Below each end of a platform hangs an open frame, and this member runs along its bottom between two vertical posts. The posts are 20 mm square tube, with facing sides 1,375 mm apart. A parts tray, 320 mm long, hangs under two such members, starting 10 mm from one post; with 5 kg in it, each member takes 34 N. Short cross ties meet its side 232.5 mm either way from the middle. The frame climbs with the platform, so weight matters. Four are needed a year, for a dry hall.

The load is small and the span long, so sag decides more than strength. A 20 x 20 x 1.5 mm steel tube, sawn square to 1,375 mm, weighs 1.1 kg and is as wide as the posts, so its sides lie flush with theirs for welding.

The tray's 34 N acts about 170 mm from one end. It bends the tube by 34 x 170 x 1,205 / 1,375 = 5,070 N mm, or about 9 MPa on a section modulus of 583 mm³. Tray and own weight together let the middle sag about 0.9 mm.

The flat underside takes the tray's edges and the flat side takes the ties, all by fillet welds. The tube therefore needs no holes or end cuts, and is painted with the frame.

CAD program (CadQuery, mm):

```python
"""Hanger rail."""

import cadquery as cq

LIGHT_TUBE = (20, 20, 1.5)
LIGHT = LIGHT_TUBE[0]
BAY, PANEL_T = 345, 3
ROWS = (-105, -35, 35, 105)
COLLAR = 114  # column centre to the collar's outer faces
SPAN_Y = 4 * BAY - PANEL_T
COLUMN_Y = SPAN_Y / 2 + COLLAR
HANGER_Y = COLUMN_Y + ROWS[0]


def tube(size, length):
    """Rectangular tube along z, from 0 to length."""
    width, height, wall = size
    bore = (
        cq.Workplane("XY")
        .rect(width - 2 * wall, height - 2 * wall)
        .extrude(length)
        .edges("|Z")
        .fillet(wall)
    )
    return (
        cq.Workplane("XY")
        .rect(width, height)
        .extrude(length)
        .edges("|Z")
        .fillet(2 * wall)
        .cut(bore)
    )


result = tube(LIGHT_TUBE, 2 * HANGER_Y - LIGHT)
```
